A rack cart for painted parts stands on a flat, welded frame with a castor under each corner. This member closes the frame at one end. Positions are along it, from its middle.

- The frame is 1,140 mm wide outside.
- Corners: it meets the two side rails, 40 x 40 mm tube with 1.5 mm walls, at a right angle. The castor pads are welded under both corners, centred at ±518 mm.
- Four rails of 40 mm square tube butt against its inner side, at -375, -55, 55 and 255 mm. A flat tray lies on top, so all upper faces must be level.
- Load: 500 N down from each of these four rails, when only one side of the rack is full.
- No open ends that collect dirt or need caps.
- People walk past it; it is painted. 400 a year.

Level faces above and below call for the same 40 mm square tube as the rails. It is S235, sawn to length, and needs no other machining.

Both ends are cut at 45°, so the beam measures 1,140 mm on its long side and 1,060 mm on its short one. The side rails meet it with the same cut. The corner then closes when it is welded, with no open tube end and no cap, and the outside edge runs on smoothly.

The wall is 1.5 mm. With the pads as supports, the four rails bend the beam most near its middle, by about 335,000 N mm. The section has some 2,800 mm³, so the stress is 120 MPa against a yield of 235. The wall also matches the side rails, which keeps the weld heat even at the corners.

The part in build123d (millimetres):

```python
"""End beam."""

import math
from build123d import *

BACK = (0, 1, 0)


def tan(angle):
    return math.tan(math.radians(angle))


TUBE, TUBE_WALL, RACK_WALL, TUBE_R = 40, 1.5, 2.5, 3
CART_W = 1140
CART_L = 1100
RACK_HALF, RACK_TOP = 315, 1325
RACK_ARM_L = 452
RACK_ARM_H = 20
RACK_ARM_WALL = 1.2
RACK_ARM_RISE = 5
HANDLE_LEAN, HANDLE_L, HANDLE_HALF = 15, 740, 312


def tube(start, end, high=TUBE, wall=TUBE_WALL, mitres=(0, 0), bevels=(0, 0)):
    """A mitre turns an end's cut about z, a bevel about x; both move it toward +y where x or z is positive."""
    with BuildPart() as length:
        with BuildSketch(Plane.XZ.offset(TUBE - start)):
            RectangleRounded(TUBE, high, TUBE_R)
            RectangleRounded(TUBE - 2 * wall, high - 2 * wall, TUBE_R - wall, mode=Mode.SUBTRACT)
        extrude(amount=end - start + 2 * TUBE, dir=BACK)
        for y, mitre, bevel, keep in zip((start, end), mitres, bevels, (Keep.TOP, Keep.BOTTOM)):
            split(bisect_by=Plane((0, y, 0), z_dir=(-tan(mitre), 1, -tan(bevel))), keep=keep)
    return length.part


INNER_RAIL_L, UPRIGHT_L = (CART_L - 3 * TUBE) / 2, RACK_TOP - TUBE - TUBE / 2
TUBES = {
    "end beam": dict(start=(TUBE - CART_W) / 2, end=(CART_W - TUBE) / 2, mitres=(-45, 45)),
    "side rail": dict(start=(TUBE - CART_L) / 2, end=(CART_L - TUBE) / 2, mitres=(-45, 45)),
    "middle beam": dict(start=TUBE - CART_W / 2, end=CART_W / 2 - TUBE, wall=RACK_WALL),
    "inner rail": dict(start=-INNER_RAIL_L / 2, end=INNER_RAIL_L / 2),
    "upright": dict(start=0, end=UPRIGHT_L, wall=RACK_WALL, mitres=(0, 45)),
    "top bar": dict(start=-RACK_HALF, end=RACK_HALF, wall=RACK_WALL, mitres=(-45, 45)),
    "rack arm": dict(start=0, end=RACK_ARM_L, high=RACK_ARM_H, wall=RACK_ARM_WALL, bevels=(RACK_ARM_RISE, 0)),
    "handle leg": dict(start=0, end=HANDLE_L, mitres=(HANDLE_LEAN, 0)),
    "handle bar": dict(start=TUBE / 2 - HANDLE_HALF, end=HANDLE_HALF - TUBE / 2),
}

result = tube(**TUBES['end beam'])
```
